Rotor disc for a mower cutter: it carries three swinging blades at 4,000 rpm and has to move air down past the motor above it. 18,000 a year.

From the shaft axis and the disc's underside, z up:
- Aluminium hub above: 38 mm flange seated at z 3, 14 mm spigot reaching down to z 0.6, three M4 threads on a 28 mm circle. Screws enter from below.
- Blade pivots: 52 mm radius, evenly spaced. M4 screws enter from below and take lock nuts 7 mm across flats, 5 mm high.
- Owners change blades from below with one key, so the nuts must neither turn nor fall out.
- Each blade pulls outwards with about 35 N. Peak motor torque is 0.4 N m.
- Room: 80 mm radius, and up to z 12. Air vents lie above, at 31 to 37 mm radius.
- Wet grass, stones.

The steady loads are small: 35 N on a 4 mm screw through a 3 mm floor is 3 MPa. Knocks from stones matter more, so I use PA6-GF30, which is also light to spin up and brake.

The underside is flat, so grass slides off. On top, a 5.5 mm high rim and six radial ribs stiffen the 3 mm floor, and the ribs act as fan blades under the vents. They start at 21 mm radius, just outside the hub's flange.

Each pivot has a 12 mm boss with a hexagonal pocket, 7.1 mm across flats. Three small crush ribs in it leave room for a 6.7 mm circle and grip the nut while the screw is out. The centre hole, 14.16 mm, locates on the spigot, so the 4.5 mm screw holes need not.

All pockets and ribs face up, and the mould opens without slides.

The part in build123d (millimetres):

```python
"""Blade disc."""

import math
from build123d import *

DRAFT = 1
FINE_DRAFT = 0.6
WALL = 3
RIB_T = 2.2
BLADES, PIVOT_R = 3, 52
DISC_R = 62
NUT_POCKET = 7.1
NUT_GRIP = 6.7
FLANGE_D = 38
FLANGE_PCD = 28
SPIGOT_D = 14
UP = (Align.CENTER, Align.CENTER, Align.MIN)
DOWN = (Align.CENTER, Align.CENTER, Align.MAX)


def tan(degrees):
    return math.tan(math.radians(degrees))


def post(d, height, draft=DRAFT, mode=Mode.ADD):
    """A drafted boss or cored hole, d across at its root; a negative height hangs down."""
    tip = d / 2 - abs(height) * tan(draft)
    if height > 0:
        Cone(d / 2, tip, height, align=UP, mode=mode)
    else:
        Cone(tip, d / 2, -height, align=DOWN, mode=mode)


def rib(a, b, root, tip, thick=RIB_T, draft=FINE_DRAFT):
    """A drafted rib from a to b in plan; root and tip are its heights at the two ends."""
    side = (Vector(*b) - Vector(*a)).normalized().cross(Vector(0, 0, 1))
    ends = []
    for p, z0, z1 in zip((a, b), root, tip):
        thin = thick / 2 - abs(z1 - z0) * tan(draft)
        ends.append(Wire.make_polygon([Vector(*p, z) + side * w for z, w in ((z0, thick / 2), (z1, thin), (z1, -thin), (z0, -thick / 2))]))
    return Solid.make_loft(ends, ruled=True)


with BuildPart() as disc:
    post(2 * DISC_R, WALL + 2.5, 2)
    with Locations((0, 0, WALL)):
        post(2 * DISC_R - 5, 2.5, -2, Mode.SUBTRACT)
    with PolarLocations(0, 2 * BLADES):
        add(rib((FLANGE_D / 2 + 2, 0), (DISC_R - 1.5, 0), (1, 1), (WALL + 2.8, WALL + 2), 2, DRAFT))
    # Pockets keep the pivots' nuts from turning, and three crush ribs in each keep them in
    with Locations((0, 0, WALL)):
        with PolarLocations(PIVOT_R, BLADES):
            post(12, 3)
    with BuildSketch(Plane.XY.offset(WALL)) as nuts:
        with PolarLocations(PIVOT_R, BLADES):
            RegularPolygon(NUT_POCKET / 2, 6, major_radius=False)
            with PolarLocations(NUT_GRIP / 2 + 0.6, 3, 30):
                Circle(0.6, mode=Mode.SUBTRACT)
    extrude(nuts.sketch, 3, mode=Mode.SUBTRACT)
    Cylinder(SPIGOT_D / 2 + 0.08, WALL, align=UP, mode=Mode.SUBTRACT)
    with PolarLocations(PIVOT_R, BLADES):
        Cylinder(2.1, WALL, align=UP, mode=Mode.SUBTRACT)
    with PolarLocations(FLANGE_PCD / 2, 3, 60):
        Cylinder(2.25, WALL, align=UP, mode=Mode.SUBTRACT)

result = disc.part
```
